A small motor's worm shaft needs a plain bearing at its free end, inside a plastic gear housing.

- Journal: hardened, polished steel, 4.95 mm across, reaching through the whole bearing.
- Seat: an 8 mm bore in PBT-GF30, 6 mm long, ending at a shoulder with a 6.4 mm opening. The bearing goes in from the other end and must neither turn nor walk out.
- Radial load: about 25 N at 5,200 rpm in runs of 5 s, and 110 N at standstill when the motor stalls. No thrust.
- -40 to +85 °C, with no oiling in service.
- 1,000,000 a year.

With no oiling in service, the bearing must carry its own oil, so it is pressed and sintered bronze, sized and soaked.

The bore is 5 mm, which leaves 0.05 mm of play. Between its chamfers it bears over 5.5 mm. The stall load gives 110 / (5 x 5.5) = 4 MPa. Running, it sees 0.9 MPa at 1.3 m/s, which oiled bronze bears in short runs.

The outside measures 8.09 mm, a light press in the plastic. Twelve flutes, 0.1 mm deep, break it up: the plastic creeps into them and keys the bush against turning. The wall comes to about 1.5 mm, enough to fill evenly with powder. Each chamfer ends in a small flat land, so that the press punches have no feather edge to chip.

The model, in OpenSCAD:

```openscad
// Tip bush.

$fn = 96;

PRESS = 0.09;
TIP_D = 5;
TIP_SEAT = 8;
TIP_BUSH_L = 6;
FLUTES = 12;
FLUTE_R = 1;
FLUTE_DEPTH = 0.1;

// The (radius, z) profile, revolved.
module turned(points) {
    rotate_extrude() polygon(points);
}

// Fluted, so that it keys into its seat.
module bush_outline(seat) {
    difference() {
        circle(d = seat + PRESS);
        for (i = [0 : FLUTES - 1])
            rotate((i + 0.5) * 360 / FLUTES)
                translate([(seat + PRESS) / 2 + FLUTE_R - FLUTE_DEPTH, 0])
                    circle(r = FLUTE_R);
    }
}

bore = TIP_D;
seat = TIP_SEAT;
length = TIP_BUSH_L;

r = bore / 2;
big = (seat + PRESS) / 2;
c = 0.25;
land = 0.15;
end = [
    [r, c],
    [r + land, c],
    [r + land + c, 0],
    [big - land - 0.1 - c, 0],
    [big - land - 0.1, c],
    [big + 1, c],
];

intersection() {
    turned(concat(end, [for (i = [len(end) - 1 : -1 : 0]) [end[i][0], length - end[i][1]]]));
    linear_extrude(length) bush_outline(seat);
}
```
